- Job: join the two side walls of a sprayer's hull at its sloping end, and give the removable end panel something to screw to.
- Walls: 3 mm mild steel, 314 mm apart inside.
- Panel: 2 mm sheet, lying on the part's outer face. Two M5 x 12 bolts with 1 mm washers come from outside, 108 mm either side of the centre line. There is no access behind for a spanner.
- Room, measured along the slope from the line of these bolts: 12 mm upward to the panel's edge, 18 mm downward to the nuts of the control buttons.
- Load: a 200 N blow on the stop button, taken in the worst case by these two bolts alone.
- Surroundings: damp, with fertiliser in the air.
- Needed: 80 a year.

The bolts can't have loose nuts, so the thread must be in the part itself. A flat steel bar between the walls does that and can be welded to them.

It is laser-cut from 5 mm S235, 314 x 22 mm, then drilled and tapped M5 at 108 mm either side of the middle. Five millimetres hold six turns of thread, and the bolts reach right through: 12 less 3 mm of washer and panel leaves 9 mm.

Each bolt takes 100 N, 49 mm from a wall. At a hole the section modulus is 17 x 5² / 6 = 71 mm³, so the bar bends with 100 x 49 / 71 = 69 MPa, far below yield. Half its width is 11 mm, which stays inside the panel's edge and well off the button nuts. Powder coat follows welding. The bar is symmetrical, so it can't be fitted the wrong way round.

CAD program (build123d, mm):

```python
"""Hull tie."""

from build123d import *

HULL_X = 160
HULL_T = 3
WALL_X = HULL_X - HULL_T
TIE_SCREWS, TIE_W, TIE_T = [(-108, 119), (108, 119)], 22, 5
CUT = Mode.SUBTRACT


def circles(d, spots):
    with Locations(*spots):
        Circle(d / 2, mode=CUT)


length = 2 * WALL_X
width = TIE_W
thick = TIE_T
holes = [(5, [(x, 0) for x, _ in TIE_SCREWS])]
corner = 0

with BuildPart() as part:
    with BuildSketch():
        RectangleRounded(length, width, corner) if corner else Rectangle(length, width)
        for d, spots in holes:
            circles(d, spots)
    extrude(amount=thick)

result = part.part
```
